- Bottom side member of a wheeled cabinet for a 260 kg training station. Two sills carry everything, about 1,275 N each. 120 a year.
- Datum: mid-length, on the centre line.
- Four posts, 40 x 40 mm, stand on it at ±20 and ±820 mm. Each has an M8 thread in the middle of its end.
- Three cross rails of the same section and thread meet its inner side at 0 and ±820 mm.
- A castor plate under each end offers one M6 screw from below, at ±732 mm on the centre line.
- On the front sill, two 5 mm door bolts drop 8 mm into the top, 1 mm off the centre line, at -451.5 and +388.5 mm.
- The same piece should serve front and rear. Dry classroom.

Posts, rails, castors and bolts all meet this bar on its centre lines, so a slotted profile does most of the work. I saw 1,680 mm of 40 x 40 mm 6063-T6 extrusion, which ends flush with the outer posts, and anodise it.

An M8 button screw sits in the end of each post and rail, and its head slides along the sill's slot. To tighten it, a key must reach the head from the opposite side. Seven 6 mm holes do that: four upright at ±20 and ±820, three level at 0 and ±820. Each is drilled 29 mm deep, through the core from one slot to the other, so it works from either side and the sill has no left or right hand.

The castor screws take slot nuts in the lower slot. The door bolts drop into the upper one, whose 8.2 mm mouth takes a 5 mm bolt with room for the offset. Neither needs a hole.

The model, in build123d:

```python
"""Sill, drawn on end: its length runs along z from the middle, and its top faces +y."""

import math
from collections import namedtuple
from functools import cache
from build123d import *

LEAD_IN = 0.5  # chamfer on seats and pilots
PITCH = {3: 0.5, 4: 0.7, 5: 0.8, 6: 1, 8: 1.25, 10: 1.5, 12: 1, 16: 1.5, 22: 1.5, 40: 1.5}  # fine threads from M12
TAP_DRILL = {3: 2.5, 4: 3.3, 5: 4.2, 6: 5, 8: 6.8, 10: 8.5, 12: 11}
CLEAR = {3: 3.4, 4: 4.5, 5: 5.5, 6: 6.6, 8: 9, 10: 11}
Slot = namedtuple("Slot", "mouth lip half shoulder depth screw nut_l nut_t")
SLOT8 = Slot(8.2, 3.5, 10, 7, 12, 6, 16, 5)  # slot 8 with M6 hammer nuts
TOP_W, TOP_L, TOP_Z = 1200, 1800, 780
PLANK_W, PLANK_T, SLOT_PITCH = 80, 20, 40
BAR = 40
CAB_W, CAB_L = 1110, 1680
FRONT, NEAR = TOP_W / 2, -TOP_L / 2
REAR, FAR = FRONT - CAB_W, NEAR + CAB_L
MID_X, MID_Y = (FRONT + REAR) / 2, (NEAR + FAR) / 2
CASTOR_H = 85
CASTOR_PLATE_T = 15
SILL_Z, HEAD_Z = CASTOR_H + CASTOR_PLATE_T + BAR / 2, TOP_Z - PLANK_T - BAR / 2  # the rails' centre lines
POST_L = HEAD_Z - SILL_Z - BAR
CROSS_L = CAB_W - 2 * BAR
END_Y, SIDE_X = (NEAR + BAR / 2, FAR - BAR / 2), (FRONT - BAR / 2, REAR + BAR / 2)
MID_POST_Y = (MID_Y - BAR / 2, MID_Y + BAR / 2)
CROSS_Y = (-250, -10, 280)  # cross members under the table top
PLANK_SCREW_SINK = 13
ARM_X = -200
X, Y, Z = Vector(1, 0, 0), Vector(0, 1, 0), Vector(0, 0, 1)
Cut = namedtuple("Cut", "kind at into d depth core across", defaults=(0, None))
OBLONG = ("face", "pocket", "slot")


def frame(at, z, x=None):
    z = Vector(z)
    return Plane(Vector(at), x_dir=x or (Y if abs(z.X) > 0.9 else X), z_dir=z).location


def point(place, at):
    return (place * Pos(Vector(at))).position


def way(place, direction):
    return point(place, direction) - place.position


def grid(w, h, x=0, y=0):
    return [(x + a * w / 2, y + b * h / 2) for a in (-1, 1) for b in (-1, 1)]


def polar(r, angle):
    return r * math.cos(math.radians(angle)), r * math.sin(math.radians(angle))


def cuts(kind, place, spots, d, depth, core=0, z=0):
    """One feature at each spot of a face whose outward normal is the z of place."""
    return [Cut(kind, point(place, (*s, z)), way(place, -Z), d, depth, core, way(place, X)) for s in spots]


def pitch_of(cut):
    return cut.core or PITCH[cut.d]


def drilled_depth(cut):
    return cut.depth + 2.5 * pitch_of(cut) if cut.kind == "tap" else cut.depth + 0.6 * (cut.kind == "ream")


def tool(cut):
    """The room that a feature takes out."""
    kind, depth, r = cut.kind, cut.depth, 0 if cut.kind in OBLONG else cut.d / 2
    with BuildPart() as room:
        if not r:
            with BuildSketch():
                if kind == "slot":
                    SlotOverall(max(cut.d), min(cut.d), rotation=90 * (cut.d[0] < cut.d[1]))
                else:
                    RectangleRounded(*cut.d, cut.core) if cut.core else Rectangle(*cut.d)
            extrude(amount=depth)
        else:
            core = TAP_DRILL[cut.d] / 2 if kind == "tap" else r - 0.1 * (kind == "ream")
            end, inner = drilled_depth(cut), cut.core / 2
            if kind == "sink":
                outline = [(0, 0), (r, 0), (0, r)]
            elif kind == "seat":
                outline = [(0, 0), (r + LEAD_IN, 0), (r, LEAD_IN), (r, depth), (0, depth)]
            elif kind == "spigot":
                outline = [(inner - LEAD_IN, 0), (r, 0), (r, depth), (inner, depth), (inner, LEAD_IN)]
            elif kind == "shoulder":
                outline = [(inner, 0), (r, 0), (r, depth), (inner, depth)]
            elif kind in ("tap", "ream"):
                outline = [(0, 0), (r, 0), (r, depth), (core, depth), (core, end), (0, end + 0.6 * core)]
            else:
                outline = [(0, 0), (r, 0), (r, depth), (0, depth + 0.6 * r * (kind == "blind"))]
            with BuildSketch(Plane.XZ):
                Polygon(*outline, align=None)
            revolve(axis=Axis.Z)
    return frame(cut.at, cut.into, cut.across) * room.part


def machine(features):
    """Takes the features out of the part that is being built."""
    add([tool(cut) for cut in features], mode=Mode.SUBTRACT)


def slot_outline(slot, top):
    """A T-slot that opens upward at y = top."""
    floor = slot.half - (slot.depth - slot.shoulder)
    right = [(slot.mouth / 2, top), (slot.mouth / 2, top - slot.lip), (slot.half, top - slot.lip), (slot.half, top - slot.shoulder), (floor, top - slot.depth)]
    return right[::-1] + [(-x, y) for x, y in right]


def top(z):
    return Pos(0, 0, z)


def under(z=0):
    return frame((0, 0, z), -Z)


def bar_outline(size, slot):
    """A square slotted extrusion; its corner radii are chamfers."""
    edge = size / 2
    quarter = [(edge - 1, edge), *slot_outline(slot, edge)[4::-1], *slot_outline(slot, edge)[:4:-1], (1 - edge, edge)]
    return [tuple(Vector(*p).rotate(Axis.Z, 90 * k))[:2] for k in range(4) for p in quarter]


def bar_hollows(size):
    """An eight-sided screw port in the middle, and a square hollow in each corner of the large size."""
    corners = [[(x + a, y + b) for a, b in ((-2.8, -2.8), (2.8, -2.8), (2.8, 2.8), (-2.8, 2.8))] for x, y in grid(size - 9.6, size - 9.6)]
    return [[polar(TAP_DRILL[8 if size == BAR else 5] / 2 - 0.2, 45 * k + 22.5) for k in range(8)], *corners * (size == BAR)]


def extruded(outline, hollows, length, features=()):
    """A length of extrusion along z, centred on the origin."""
    with BuildPart() as piece:
        with BuildSketch():
            Polygon(*outline, align=None)
            for hollow in hollows:
                Polygon(*hollow, align=None, mode=Mode.SUBTRACT)
        extrude(amount=length / 2, both=True)
        if features:
            machine(features)
    return piece.part


def tapped_ends(length, size=8, depth=20, at=(0, 0)):
    return cuts("tap", top(length / 2), [at], size, depth) + cuts("tap", under(-length / 2), [(at[0], -at[1])], size, depth)


def crosswise(kind, face, spots, d, depth, size=BAR):
    """Features on a bar's face (+x, -x, +y or -y) at places along it."""
    return [Cut(kind, face * size / 2 + Z * z, -face, d, depth, 0, Z) for z in spots]


def key_holes(face, spots):
    """Holes through a bar for the key that tightens a joining screw."""
    return crosswise("drill", face, spots, 6, BAR - SLOT8.depth + 1)


PLANK_X = [(k - 7) * PLANK_W for k in range(15)]
PLANK_SCREW_X = [x + math.copysign(SLOT_PITCH / 2, MID_X - x) for x in PLANK_X]
ARM_PLANK_X = [x for x in PLANK_SCREW_X if abs(x - ARM_X) < 2 * PLANK_W]


def plank_screw_holes(spots):
    return crosswise("mill", -Y, spots, 11, PLANK_SCREW_SINK) + crosswise("drill", -Y, spots, CLEAR[6], BAR)


BARS = {
    "Post": (POST_L, tapped_ends(POST_L)),
    "Sill": (CAB_L, key_holes(-Y, [y - MID_Y for y in (*END_Y, *MID_POST_Y)]) + key_holes(X, [0])),
    "Floor rail": (CROSS_L, tapped_ends(CROSS_L)),
    "Top end rail": (CAB_W, key_holes(Y, [x - MID_X for x in SIDE_X]) + plank_screw_holes([x - MID_X for x in PLANK_SCREW_X[1:]])),
    "Top side rail": (CAB_L - 2 * BAR, tapped_ends(CAB_L - 2 * BAR) + key_holes(Y, [y - MID_Y for y in MID_POST_Y]) + key_holes(X, [y - MID_Y for y in CROSS_Y])),
    "Cross member": (CROSS_L, tapped_ends(CROSS_L) + plank_screw_holes([x - MID_X for x in ARM_PLANK_X])),
}
BARS["Sill"][1].extend(key_holes(X, [y - MID_Y for y in END_Y]))
BARS["Top end rail"][1].extend(key_holes(X, [x - MID_X for x in SIDE_X]))


def frame_bar(name):
    return extruded(bar_outline(BAR, SLOT8), bar_hollows(BAR), *BARS[name])


@cache
def make_sill():
    return frame_bar("Sill")


result = make_sill()
```
